- The still part of a live centre: it sits in a tailstock's quill, and a head with the point turns on it with the work.
- Datum: the quill's mouth; "ahead" is toward the work.
- Quill: Morse 2 socket, 17.78 mm at the mouth, taper 1 in 20. With the quill right back, the feed screw's tip is 40 mm behind the mouth; it pushes the centre out from there, and must not do so earlier.
- Bearings, all on 12 mm: ball bearing 6001, 5 to 13 mm ahead, inner ring 17.1 mm across; thrust bearing 51101, 14 to 23 mm; needle cup HK1210 without an inner ring, 23.5 to 33.5 mm.
- The head's bore ends 33.5 mm ahead. The ball bearing also keeps the head from being pulled off.
- Loads at the point, 59 mm ahead: 500 N along, 200 N across.
- Greased, in dusty surroundings. 500 a year.

Needles run straight on this shank, and its taper is pressed in and pushed out again and again. Both need a hard, true surface, so I turn it from 16MnCr5, case-harden it, and grind taper and stub.

The taper reaches 40 mm into the quill. A longer one would meet the feed screw before the quill is right back, and cost stroke. The flat rear end is what the screw pushes on.

Ahead of the mouth a 16 mm shoulder backs the ball bearing's inner ring without touching its seal. The 11.99 mm stub carries all three bearings and ends 0.5 mm short of the head's floor.

A circlip groove, 11.5 mm across and 1.1 mm wide, holds the ball bearing on. The thrust bearing rests on that circlip, so with a full 8 mm inner ring thrust goes through clip and ring into the shoulder. But the groove starts flush with that ring's face, and a 6001 may be up to 0.12 mm narrower: then the clip lands on the groove's rear wall instead. The wall bears it: 500 N over 9 mm² is 55 MPa.

The stub bends most at the shoulder: 200 N x 54 mm = 10.8 Nm, over 170 mm³ that is 64 MPa.

CAD program (OpenSCAD, mm):

```openscad
// Centre shank.

$fn = 96;

TIGHT = 0.02;
CIRCLIP_PLAY = 0.1;
PUSH_FIT = 0.01;
TAPER_D = 17.78;
TAPER = 0.05;
TAPER_L = 40;  // the centre's own shank is short, and leaves the whole stroke
CENTRE_BEARING = [12, 28, 8, 17.1];  // sealed 6001: bore, outside, width, inner ring
CENTRE_BEARING_Z = 5;
CENTRE_NEEDLE = [12, 16, 10];  // HK1210
CENTRE_NEEDLE_Z = 23.5;
CIRCLIP = [11.5, 1];  // for a 12 mm seat: groove diameter, thickness
CHAMFER = 0.5;

STUB_D = CENTRE_BEARING[0] - PUSH_FIT;
HEAD_FLOOR = CENTRE_NEEDLE_Z + CENTRE_NEEDLE[2];
STUB_END = HEAD_FLOOR - 0.5;
SHANK_CLIP_Z = CENTRE_BEARING_Z + CENTRE_BEARING[2];

function taper_r(z) = (TAPER_D + TIGHT + TAPER * z) / 2;

// Half outline [r, z] of the shank, from the small end of the taper up.
SHANK_OUTSIDE = [
    [0, -TAPER_L],
    [taper_r(CHAMFER - TAPER_L) - CHAMFER, -TAPER_L],
    [taper_r(CHAMFER - TAPER_L), CHAMFER - TAPER_L],
    [taper_r(3), 3],
    [8, 3],
    [8, CENTRE_BEARING_Z],
    [STUB_D / 2, CENTRE_BEARING_Z],
    [STUB_D / 2, STUB_END - CHAMFER],
    [STUB_D / 2 - CHAMFER, STUB_END],
    [0, STUB_END]
];

module band(inner, outer, z0, z1) {
    rotate_extrude()
        translate([inner / 2, z0])
            square([(outer - inner) / 2, z1 - z0]);
}

// The groove for a circlip whose loaded face lies at z, and which lies above it.
module circlip_groove(z) {
    band(CIRCLIP[0], CENTRE_BEARING[0] + 1, z, z + CIRCLIP[1] + CIRCLIP_PLAY);
}

module shank() {
    difference() {
        rotate_extrude() polygon(SHANK_OUTSIDE);
        circlip_groove(SHANK_CLIP_Z);
    }
}

shank();
```
